- Fills the gap between a pillar on a car's bonnet and the camera bracket above it, so that one screw can clamp the two.
- Datum: top of the pillar, a hexagon 5.5 mm across flats with an M3 thread.
- The bracket's underside lies 7.75 mm above. It is a strip 14 mm wide with a 3.4 mm hole.
- An M3 screw comes down through the bracket into the pillar and clamps with about 500 N.
- The part is in plain sight, and fingers close round it whenever the body is taken off: no sharp edges.
- 80 a year, indoors.

This is a spacer that people see and touch. A 10 mm ball with two flats meets both demands: no edge stands out at the side, and the flats, 7.75 mm apart, fill the gap.

The flats come out 6.3 mm across, about as wide as the pillar's hexagon over its corners, so practically the whole top of the pillar bears. With the 3.4 mm hole taken off, 17 mm² carries the clamp: 500/17 = 29 MPa. Brass takes that without settling, so the screw stays tight.

Brass C360 cuts cleanly. The piece is drilled, shaped with a full-radius tool and parted off the bar, with no second clamping on the round surface.

CAD program (FreeCAD, mm):

```python
"""Pillar knob. The origin lies in its middle, 3.875 mm above the top of the pillar; z points up."""

import FreeCAD as App
import Part
from FreeCAD import Vector

CLEAR = 3.4
WASHER_T = 0.5  # ISO 7089 M3
SHELL_WALL = 0.75
FRONT_POST_Z = 133
MAST_Z = 187
PILLAR_L = 45
KNOB_D = 10
PILLAR_FOOT = FRONT_POST_Z + SHELL_WALL + WASHER_T
KNOB_H = MAST_Z - PILLAR_FOOT - PILLAR_L

knob = Part.makeSphere(KNOB_D / 2)
knob = knob.common(Part.makeBox(2 * KNOB_D, 2 * KNOB_D, KNOB_H, Vector(-KNOB_D, -KNOB_D, -KNOB_H / 2)))
knob = knob.cut(Part.makeCylinder(CLEAR / 2, 2 * KNOB_H, Vector(0, 0, -KNOB_H)))

result = knob
Part.show(result)
```
